We need the tray that carries the hydraulics of a sewer robot between its side plates and closes the rear. x runs from the centre plane, y rearward, z up.

- Side plates: inner faces at x ±270.
- Supports below: tops at z 380, cross plates at y −200 and 22, webs at x ±170.
- Valve block, 27 kg with valves: M8 screws from below at (±45, −160) and (±45, 60).
- Electronics pot, 180 across: M6 at (−87, 218), (−211.5, 146) and (−211.5, 290).
- Drain block: M6 at (225, 191) and (225, 259).
- Three 14 mm hoses a side drop through near (±150, 95), with rubber edging.
- Other hoses leave forward across y −235, above z 485.
- Rear face at y 320: a 102 mm tube enters at x 0, z 445. Brackets and a deck join it up to z 536; an umbilical can pull them rearward with 3 kN.

It is wet with sewage. Sixty a year.

One 4 mm sheet of S235 is laser-cut with all its holes but the tube's and folded twice, so floor, front lip and rear wall need no seams between them. It is 540 mm wide and fills the gap between the side plates, to which it is welded.

The front lip stops at z 480, 5 mm below the lowest hose. The rear wall rises to z 560, above the deck, so brackets and deck both have sheet to weld to. The sheet isn't meant to take the 3 kN alone: the deck and the side plates share it.

Screw holes are 9 mm for M8 and 6.6 mm for M6. The two hose slots are 116 × 54 mm, which lets three hoses lie side by side within the edging. The tube's hole is 102.4 mm, for a weld all round. Its lower edge is only 4.8 mm above the rear fold, and folding would pull it out of round, so it is milled after folding. Both folds have a 5 mm inside radius, and the pot's rear screw hole is 18 mm clear of the rear one. Outer rims are broken by 0.4 mm before painting.

The part in CadQuery (millimetres):

```python
"""Floor pan. Carries valves and pot between the arms, which are the side plates; its front lip is low, for the hoses."""

import math
import cadquery as cq

SIDES = (1, -1)  # left, right
CLEAR = {3: 3.2, 5: 5.5, 6: 6.6, 8: 9, 10: 11, 12: 13.5}
EDGE_BREAK = 0.4  # chamfer on the sheet's outer rims
ARM_X, ARM_T = 275, 10
PAN_T, PAN_R, PAN_Z, PAN_FRONT, PAN_REAR, PAN_LIP, PAN_BACK = 4, 5, 380, -235, 320, 480, 560
FLOOR_Z = PAN_Z + PAN_T
COLLAR_D = 102
COLLAR_Z = 445
FLOOR_WAYS, FLOOR_SLOT = [(side * 150, 95) for side in SIDES], (116, 54)  # for the travel hoses
BLOCK_Y = -50
BLOCK_BOLTS = [(x, y) for x in (-45, 45) for y in (-110, 110)]
DRAIN_BLOCK = (225, 225)
DRAIN_BOLTS = [(0, -34), (0, 34)]
POT = (-170, 218)
POT_PCD = 166


def polar(radius, degrees, centre=(0, 0)):
    return centre[0] + radius * math.cos(math.radians(degrees)), centre[1] + radius * math.sin(math.radians(degrees))


def bolt_circle(diameter, count, start=0, centre=(0, 0)):
    return [polar(diameter / 2, start + 360 * k / count, centre) for k in range(count)]


def is_sheet_rim(edge):
    """The outlines of both skins of a formed sheet, where they meet its narrow cut faces."""
    centre = edge.Center()
    return edge.Length() > PAN_T + 0.01 and (abs(centre.x) > 1 or centre.z > PAN_LIP - 1)


POT_FEET = bolt_circle(POT_PCD, 3)
OUTER_R = PAN_R + PAN_T

part = (
    cq.Workplane("YZ")
    .moveTo(PAN_FRONT, PAN_LIP)
    .lineTo(PAN_FRONT, PAN_Z + OUTER_R)
    .tangentArcPoint((OUTER_R, -OUTER_R))
    .lineTo(PAN_REAR - OUTER_R, PAN_Z)
    .tangentArcPoint((OUTER_R, OUTER_R))
    .lineTo(PAN_REAR, PAN_BACK)
    .lineTo(PAN_REAR - PAN_T, PAN_BACK)
    .lineTo(PAN_REAR - PAN_T, FLOOR_Z + PAN_R)
    .tangentArcPoint((-PAN_R, -PAN_R))
    .lineTo(PAN_FRONT + OUTER_R, FLOOR_Z)
    .tangentArcPoint((-PAN_R, PAN_R))
    .lineTo(PAN_FRONT + PAN_T, PAN_LIP)
    .close()
    .extrude(ARM_X - ARM_T / 2, both=True)
    .edges()
    .filter(is_sheet_rim)
    .chamfer(EDGE_BREAK)
)

floor = cq.Workplane("XY", origin=(0, 0, PAN_Z))
part = (
    part
    .cut(floor.pushPoints(FLOOR_WAYS).slot2D(*FLOOR_SLOT).extrude(PAN_T))
    .cut(floor.pushPoints([(x, BLOCK_Y + y) for x, y in BLOCK_BOLTS]).circle(CLEAR[8] / 2).extrude(PAN_T))
    .cut(
        floor.pushPoints([(at[0] + x, at[1] + y) for at, feet in ((POT, POT_FEET), (DRAIN_BLOCK, DRAIN_BOLTS)) for x, y in feet])
        .circle(CLEAR[6] / 2)
        .extrude(PAN_T)
    )
    .cut(cq.Workplane("XZ", origin=(0, PAN_REAR, COLLAR_Z)).circle(COLLAR_D / 2 + 0.2).extrude(PAN_T))
)

result = part
```
